Fingers alone must lock and free the tilt of a microphone mount with this piece. It is also the joint's pivot. Distances run along the pivot axis from the outer face of a 12 mm washer.

- Going inward: the washer, a lug with a 6.1 mm hole from 1.6 to 7.6 mm, then a cheek threaded M6 from 8.7 to 15.1 mm.
- Clamp force: at least 125 N.
- Backing off by 1.25 mm frees the joint, and the thread must still hold then.
- The stand fitting below comes 7 mm out past the washer's face, and its top is 14.5 mm under the axis. A frame bar passes 31 mm from the axis.
- Fingers need about 8 mm of room behind the grip.
- Weight on the pivot: 40 N in a knock.
- Dry indoor use; make 400 a year.

A wing gives more torque than a round knob of the same hub. I make knob and stud in one piece from brass C360 bar, turned, threaded, milled to the wing shape and painted.

The wings span 31 mm and are 5 mm thick. With 0.5 N m from the fingers, the M6 thread pulls 0.5 / (0.2 × 0.006) = 420 N, over three times the need.

They begin 15.5 mm out along a 12 mm hub, which leaves 8.5 mm to the stand fitting for fingertips. Turning, they reach 15.5 mm from the axis, well short of the frame bar.

The stud is 15 mm long. Its first 7 mm are plain, so nearly all of the lug's hole turns on a smooth pivot. The last 8 mm are threaded: 5.6 mm engage fully when tight, and over 4 mm when the joint is free.

The model, in FreeCAD:

```python
"""Wing knob."""

import FreeCAD as App
import Part
from FreeCAD import Vector

HUB_D = 12
HUB_L = 24.5
WING_SPAN = 31
WING_L = 9
WING_T = 5
STUD_D = 6
STUD_L = 15

s, h, w = STUD_D / 2, HUB_D / 2, WING_SPAN / 2

# half section of (radius, z), turned about Z
section = [
    (0, -STUD_L), (s - 0.7, -STUD_L), (s, 0.7 - STUD_L), (s, 0), (h, 0), (h, HUB_L - WING_L), (w - 1, HUB_L - WING_L),
    (w, HUB_L - WING_L + 1), (w, HUB_L - 2), (w - 2, HUB_L), (0, HUB_L),
]
profile = Part.makePolygon([Vector(r, 0, z) for r, z in section + section[:1]])
knob = Part.Face(profile).revolve(Vector(0, 0, 0), Vector(0, 0, 1), 360)

# wing outline, with the roots of the wings blended into the hub
wings = Part.makeBox(
    WING_SPAN + 4, WING_T, 2 * WING_SPAN, Vector(-(WING_SPAN + 4) / 2, -WING_T / 2, -WING_SPAN)
)
wings = wings.fuse(Part.makeCylinder(HUB_D / 2 + 0.5, 2 * WING_SPAN, Vector(0, 0, -WING_SPAN))).removeSplitter()
roots = [e for e in wings.Edges if e.BoundBox.ZLength > 1 and abs(e.CenterOfMass.x) < HUB_D]
wings = wings.makeFillet(WING_T, roots)

result = knob.common(wings)
Part.show(result)
```
